Background: the legs of a small moving figure pivot on short pins that stand out from its side plates. This is the pin for three of those pivots.

- Seat: a reamed 4.0 mm hole, in a 2 mm plate at two places and a 6 mm plate at the third.
- The moving link is stainless, 2 mm thick, with a reamed 4.0 mm hole. It runs 4.5 mm out from the seat's face and needs 0.3 mm of end play.
- An M2.5 screw with a 6 mm washer passes through the pin and holds the link on. Tightening it must not pinch the link.
- Load on the link: 40 N across the pin. Motion: up to about 41° of swing, 20 times a minute.
- Greased once, for indoor use. 3,000 needed a year.

One turned piece does three jobs: it locates, spaces and carries the link. I make it from free-cutting brass bar and plate it with 5 µm of electroless nickel; the sizes below are after plating. The link therefore runs on nickel, not on brass. Dry, that pair could gall on stainless, but greased it suits this duty: 40 N over 3.95 × 2 mm is 5 MPa, at under 2 mm/s.

- *Spigot:* 4.02 mm for a light press, 1.8 mm long so that it stays below the far face of a 2 mm plate.
- *Body:* 5.5 mm across and 4.5 mm long. Its shoulder squares the pin on the plate, and its other end sets the link's position.
- *Journal:* 3.95 mm, for 0.05 mm of running play, and 2.3 mm long. The washer lands on the journal's end, so the screw can be tight while the link keeps its 0.3 mm.
- *Bore:* 2.6 mm, free on the screw.

The worst section is at the seat. 40 N at up to 5.8 mm is 232 N mm; over 5.3 mm³ that is 44 MPa, modest for this brass even before the screw's clamping helps.

The model, in build123d:

```python
"""Leg bush."""

import math
from functools import cache
from build123d import *

M25 = 2.5
PIVOT_D, JOURNAL_D, BUSH_D, END_FLOAT = 4.0, 3.95, 5.5, 0.3
SHORT_BUSH, LEG_BUSH, LEVER_BUSH, BUSH_BORE = 0.5, 4.5, 8.5, 2.6
BUSH_SPIGOT, TAPPED_SPIGOT, BUSH_PRESS = 1.8, 3.8, 0.02  # each bush is pressed into a reamed seat, up to its flange
LEAD_IN = 0.3
LINK_T = 2


def rounded(corners, grow=0.0):
    """A face inside corners that are rounded by tangent arcs, grown all round by grow."""
    points = [Vector(c[0], c[1]) for c in corners]
    count = len(points)
    ways = [(points[(k + 1) % count] - p).normalized() for k, p in enumerate(points)]
    lengths = [(points[(k + 1) % count] - p).length for k, p in enumerate(points)]
    turns = [math.atan2(ways[k - 1].cross(w).Z, ways[k - 1].dot(w)) for k, w in enumerate(ways)]
    wants = [c[2] * math.tan(abs(t) / 2) if len(c) > 2 else 1e6 for c, t in zip(corners, turns)]
    room = lambda k, other, length: length - min(wants[other % count], length / 2) if wants[other % count] < wants[k] else max(length / 2, length - wants[other % count])
    cuts = [min(wants[k], room(k, k - 1, lengths[k - 1]), room(k, k + 1, lengths[k])) if abs(turns[k]) > 1e-3 else 0 for k in range(count)]
    out = lambda way: Vector(way.Y, -way.X) * math.copysign(1, sum(turns)) * grow
    edges, ends = [], []
    for k, p in enumerate(points):
        middle = (ways[k - 1] + ways[k]).normalized()
        if cuts[k] == 0:
            ends.append((p + out(middle) / math.cos(turns[k] / 2),) * 2)
            continue
        ends.append((p - ways[k - 1] * cuts[k] + out(ways[k - 1]), p + ways[k] * cuts[k] + out(ways[k])))
        crest = p + (ways[k] - ways[k - 1]).normalized() * cuts[k] * math.tan(abs(turns[k]) / 4) + out(middle)
        edges.append(Edge.make_three_point_arc(ends[k][0], crest, ends[k][1]))
    edges += [Edge.make_line(ends[k - 1][1], ends[k][0]) for k in range(count) if (ends[k - 1][1] - ends[k][0]).length > 1e-6]
    face = Face(Wire(edges))
    return face if face.normal_at().Z > 0 else -face


def spun(profile):
    """A round piece from its half section, (radius, height) or (radius, height, corner radius)."""
    with BuildPart() as part:
        with BuildSketch(Plane.XZ):
            add(rounded([(*c, 0)[:3] for c in profile]))
        revolve(axis=Axis.Z)
    return part.part


def journal_section(bore, d, body, journal):
    r, end = JOURNAL_D / 2, body + journal + END_FLOAT
    return [(d / 2, 0), (d / 2, body), (r, body), (r, end - 0.2), (r - 0.2, end), (bore / 2, end)]


BUSHES = {"Short bush": (SHORT_BUSH, BUSH_BORE, BUSH_SPIGOT), "Leg bush": (LEG_BUSH, BUSH_BORE, BUSH_SPIGOT), "Lever bush": (LEVER_BUSH, BUSH_BORE, BUSH_SPIGOT),
          "Tail bush": (SHORT_BUSH, M25, TAPPED_SPIGOT), "Heel bush": (LEG_BUSH, M25, TAPPED_SPIGOT), "Knee bush": (LEVER_BUSH, M25, TAPPED_SPIGOT)}  # body, bore, spigot


def bush_section(name):
    body, bore, spigot = BUSHES[name]
    seat = (PIVOT_D + BUSH_PRESS) / 2
    return [(bore / 2, -spigot), (seat - LEAD_IN, -spigot), (seat, LEAD_IN - spigot), (seat, 0), *journal_section(bore, BUSH_D, body, LINK_T)]


@cache
def make_leg_bush():
    return spun(bush_section("Leg bush"))


result = make_leg_bush()
```
